Two of these hold the beam of a linear axis down on a flat machine base, one along each side. Measured from the base's surface and the beam's centre plane, the beam's foot is 14 mm high and reaches out to 33 mm; above it the beam is 29.5 mm to the side up to height 25, where it widens to 40 mm. Eleven M5 bolts come up through the base 43 mm from the centre plane, 100 mm apart, and the joint must resist 450 N sideways at height 85 on a beam 1,048 mm long; it works indoors in light dust, and 800 are needed a year.

The section is the same all along, so the bar is extruded in 6063, sawn to 1,040 mm, drilled and tapped from below, and anodised.

It works as a lever. A nose 5 mm thick reaches 3 mm over the foot, and a heel 4 mm wide stands on the base at the outer edge. Between them the underside is 0.5 mm clear, so the bolts press on nose and heel only. The bolt line lies about midway, and about half of each bolt's pull reaches the foot. At 3 Nm an M5 bolt pulls some 3,000 N, so one bar presses with about 16 kN. The sideways load lifts one edge of the foot with only 450 × 85 / 66 = 580 N.

The threads are 7 mm deep, and their core holes stop 2.5 mm below the bar's upper face, which stays closed to dust.

CAD program (CadQuery, mm):

```python
"""Clamp bar."""

import cadquery as cq

PITCH = {3: 0.5, 4: 0.7, 5: 0.8, 6: 1, 8: 1.25, 10: 1.5, 12: 1}
RUN_OUT = 3  # drilled below a blind thread
FOOT_W = 66
FOOT_H = 14
WAIST_W = 59
CORNER_R = 0.4
BAR_L, BAR_OUT, BAR_H, BAR_STEP, BAR_TOP = 1040, 57, 12, 38, 19
BAR_PLAY, BAR_HEEL, BAR_THREAD, BAR_RUN_OUT = 0.5, 4, 7, 2
BAR_HOLES = [(100 * i, 43) for i in range(-5, 6)]


def tapped(holes, size, depth, run_out=RUN_OUT):
    """A blind thread and its core hole, sunk at the given locations."""
    thread = holes.circle(size / 2).extrude(depth)
    core = holes.circle((size - PITCH[size]) / 2).extrude(depth + run_out)
    return thread.union(core)


def clamp_bar_section():
    nose, riser = WAIST_W / 2 + BAR_PLAY, FOOT_W / 2 + BAR_PLAY
    return [(riser, BAR_PLAY), (BAR_OUT - BAR_HEEL, BAR_PLAY), (BAR_OUT - BAR_HEEL, 0), (BAR_OUT, 0), (BAR_OUT, BAR_H), (BAR_STEP, BAR_H),
            (BAR_STEP, BAR_TOP), (nose, BAR_TOP), (nose, FOOT_H), (riser, FOOT_H)]


bar = (
    cq.Workplane("YZ")
    .polyline(clamp_bar_section())
    .close()
    .extrude(BAR_L / 2, both=True)
    .edges("|X")
    .filter(lambda e: abs(e.Center().y - (BAR_OUT - BAR_HEEL)) > 0.01)
    .fillet(CORNER_R)
)

# M5 bolts through the base, at 3 Nm, tip the bar about its heel onto the body's foot
holes = cq.Workplane("XY", origin=(0, 0, BAR_PLAY)).pushPoints(BAR_HOLES)
bar = bar.cut(tapped(holes, 5, BAR_THREAD, BAR_RUN_OUT))

result = bar
```
